Job: drive the wheel hub of an indoor robot from a pinion on its gear motor, quietly and for years on one filling of grease.

- Pinion: steel, 38 teeth, module 2, pressure angle 20°, 8 mm wide, its axis 80 mm from the hub's.
- Hub: aluminium, with a 39.95 mm pilot and a 66 mm flange that has four M4 threads on a 53 mm circle. The gear lies against the flange.
- A steel ring of 64 mm diameter lies under the screw heads on the gear's other face.
- Torque at the hub: 2.9 N m rated, 6 N m at peak, both ways; about 100 rpm.
- Closed case, room temperature.
- 200 gears a year.

The centre distance fixes the teeth: 2 × 80/2 − 38 = 42. Against a steel pinion I choose acetal, which runs quietly and needs little grease. At peak the teeth carry 6 N m/0.042 m = 143 N. Over the pinion's full 8 mm width that bends them with 143/(8 × 2 × 0.4) = 22 MPa, well within acetal's strength.

The blank is turned, drilled and hobbed; 200 a year don't pay for a mould with accurate teeth. The teeth are thinned by 0.12 mm for backlash, since acetal swells and grows with warmth.

A 40 mm bore centres the gear on the hub's pilot, with a 0.5 mm chamfer at the flange end. Four 4.5 mm holes on the 53 mm circle pass the screws. More than 10 mm of solid acetal remains between them and the tooth roots.

The model, in FreeCAD:

```python
"""Wheel gear."""

import math
import FreeCAD as App
import Part
from FreeCAD import Vector

sin = lambda a: math.sin(math.radians(a))
cos = lambda a: math.cos(math.radians(a))
CLEAR = {3: 3.4, 4: 4.5, 5: 5.5, 6: 6.6, 8: 9}
MODULE = 2
GEAR_TEETH = 42
GEAR_W = 8
BACKLASH = 0.12
HUB_D = 40
HUB_PCD = 53


def ring_of(pcd, start=45):
    return [(pcd / 2 * cos(start + 90 * k), pcd / 2 * sin(start + 90 * k)) for k in range(4)]


def turned(*outline):
    """A body turned about z from its (radius, z) outline."""
    points = [Vector(r, 0, z) for r, z in outline]
    section = Part.Face(Part.makePolygon(points + points[:1]))
    return section.revolve(Vector(0, 0, 0), Vector(0, 0, 1), 360)


def toothed(teeth):
    """Involute teeth of 20 degrees, the first on +x."""
    pitch = MODULE * teeth / 2
    base, tip, foot = pitch * cos(20), pitch + MODULE, pitch - 1.25 * MODULE
    involute = lambda r: math.degrees(math.tan(math.acos(min(base / r, 1))) - math.acos(min(base / r, 1)))
    half = lambda r: 90 / teeth - math.degrees(BACKLASH / 2 / pitch) + involute(pitch) - involute(r)
    polar = lambda r, a: Vector(r * cos(a), r * sin(a), 0)
    radii = [foot + (tip - foot) * k / 5 for k in range(6)]

    def spline(points):
        curve = Part.BSplineCurve()
        curve.interpolate(points)
        return curve.toShape()

    edges = []
    for k in range(teeth):
        a, step = 360 * k / teeth, 360 / teeth
        edges += [
            spline([polar(r, a - half(r)) for r in radii]),
            Part.Arc(polar(tip, a - half(tip)), polar(tip, a), polar(tip, a + half(tip))).toShape(),
            spline([polar(r, a + half(r)) for r in radii[::-1]]),
            Part.Arc(polar(foot, a + half(foot)), polar(foot, a + step / 2), polar(foot, a + step - half(foot))).toShape(),
        ]
    return Part.Face(Part.Wire(edges))


gear = toothed(GEAR_TEETH).extrude(Vector(0, 0, GEAR_W))
gear = gear.cut(turned((0, 0), (HUB_D / 2, 0), (HUB_D / 2, GEAR_W - 0.5), (HUB_D / 2 + 0.5, GEAR_W), (0, GEAR_W)))
for u, v in ring_of(HUB_PCD):
    gear = gear.cut(Part.makeCylinder(CLEAR[4] / 2, GEAR_W, Vector(u, v, 0)))

result = gear
Part.show(result)
```
